This cover closes the belt room on the near side of a robot's wrist fork. Positions are in mm from the bend axis, seen from outside, with x to the rear and z up.

The fork's flat rim is bounded by arcs of radius 48 about (0, 0), 20 about (269, 4) and 48 about (241, 39), with a hollow of 78 about (205, -74) below. It has M4 threads at (-41, 0), (14.5, 43.5), (95.5, 56.5), (181.5, 70.5), (246, 79.5), (281.5, 21), (254, -3), (180.5, 7.5), (98.5, -15) and (24, -35.5). The gasket is 0.8 thick when closed.

Two pulleys turn at (0, 0) and (240.5, 46.7). Their end washers are 18 in radius, and the screw heads on them stand 5.15 above the rim. Spatter and knocks outside, with fixtures close by. 300 a year.

The pulleys stand higher than the rim, so a flat sheet won't do. I mill the cover from 8 mm aluminium plate. At 300 a year that needs no tool, and plate shrugs off knocks.

A recess 5.5 mm deep follows the belt from pulley to pulley, with a radius of 20.5 at each end. That clears the washers by 2.5 mm at the side. With the gasket under the cover, the screw heads have 1.15 mm above them. The skin left over the belt is 2.5 mm, backed by full plate all round.

The outline lies about 2 mm inside the rim's edge. Ten M4 screws keep the gasket pressed along this long shape. Their heads sit in notches open to the edge, on 2 mm of metal, and end 2 mm below the surface, so nothing sticks out to catch. The outer edge has a 3 mm radius for the same reason. The cover is painted.

CAD program (CadQuery, mm):

```python
"""Near wrist cover. It lies with its gasket face on z = 0 and its outside up; the bend axis is at the origin, x runs to the rear, and y is the brief's z."""

import math
import cadquery as cq

CLEARANCE = {3: 3.4, 4: 4.5, 5: 5.5, 6: 6.6, 8: 9, 10: 11}
CENTRE = (0, 0)


def polar(radius, angle, at=CENTRE):
    return at[0] + radius * math.cos(math.radians(angle)), at[1] + radius * math.sin(math.radians(angle))


J6_BELT_SPAN = 245
CHEEK = [(0, 0, 46), (205, -74, -80), (269, 4, 18), (241, 39, 46)]  # the covers' outline
WRIST_COVER_T, PULLEY_ROOM = 8, (20.5, 5.5)  # the recess over a belt: radius, depth
WRIST_COVER_HOLES = [(-41, 0), (14.5, 43.5), (95.5, 56.5), (181.5, 70.5), (246, 79.5), (281.5, 21), (254, -3), (180.5, 7.5), (98.5, -15), (24, -35.5)]
J6_BELT_ANGLE = 11
J6_MOTOR = polar(J6_BELT_SPAN, J6_BELT_ANGLE)


def tangent(a, b):
    """The straight side that joins two arcs of the outline; a negative radius is a hollow."""
    angle = math.degrees(math.atan2(b[1] - a[1], b[0] - a[0]) - math.acos((a[2] - b[2]) / math.dist(a[:2], b[:2])))
    return polar(a[2], angle, a[:2]), polar(b[2], angle, b[:2])


def on_side(p, side):
    """The point of a straight side that is nearest to p."""
    (u0, v0), (u1, v1) = side
    du, dv = u1 - u0, v1 - v0
    t = ((p[0] - u0) * du + (p[1] - v0) * dv) / (du**2 + dv**2)
    return u0 + t * du, v0 + t * dv


def on_arc(p, arc):
    """The point of an arc that is nearest to p."""
    u, v, r = arc
    return polar(r, math.degrees(math.atan2(p[1] - v, p[0] - u)), (u, v))


def slot(a, b, r, level, height):
    """A slot whose ends are centred on a and b."""
    angle = math.degrees(math.atan2(b[1] - a[1], b[0] - a[0]))
    return (
        cq.Workplane("XY", origin=((a[0] + b[0]) / 2, (a[1] + b[1]) / 2, level))
        .slot2D(math.dist(a, b) + 2 * r, 2 * r, angle)
        .extrude(height)
    )


front, hollow, heel, crown = CHEEK
bottom, ramp, rear, top = (tangent(a, b) for a, b in zip(CHEEK, CHEEK[1:] + CHEEK[:1]))

part = (
    cq.Workplane("XY")
    .moveTo(*bottom[0])
    .lineTo(*bottom[1])
    .threePointArc(polar(-hollow[2], 90, hollow[:2]), ramp[0])
    .lineTo(*ramp[1])
    .threePointArc(polar(heel[2], -60, heel[:2]), rear[0])
    .lineTo(*rear[1])
    .threePointArc(polar(crown[2], 45, crown[:2]), top[0])
    .lineTo(*top[1])
    .threePointArc(polar(front[2], 180, front[:2]), bottom[0])
    .close()
    .extrude(WRIST_COVER_T)
    .faces(">Z")
    .edges()
    .fillet(3)
)

# the recess over the belt
r, depth = PULLEY_ROOM
part = part.cut(slot(CENTRE, J6_MOTOR, r, 0, depth))

# The seats of M4 screw heads, open to the nearest edge.
holes = WRIST_COVER_HOLES
rim = [
    on_arc(holes[0], front),
    *(on_side(p, top) for p in holes[1:4]),
    on_arc(holes[4], crown),
    on_side(holes[5], rear),
    on_side(holes[6], ramp),
    *(on_side(p, bottom) for p in holes[7:]),
]
for p, edge in zip(holes, rim):
    part = part.cut(slot(p, edge, 4.25, 2, WRIST_COVER_T - 2))

part = part.cut(cq.Workplane("XY").pushPoints(holes).circle(CLEARANCE[4] / 2).extrude(2))

result = part
```
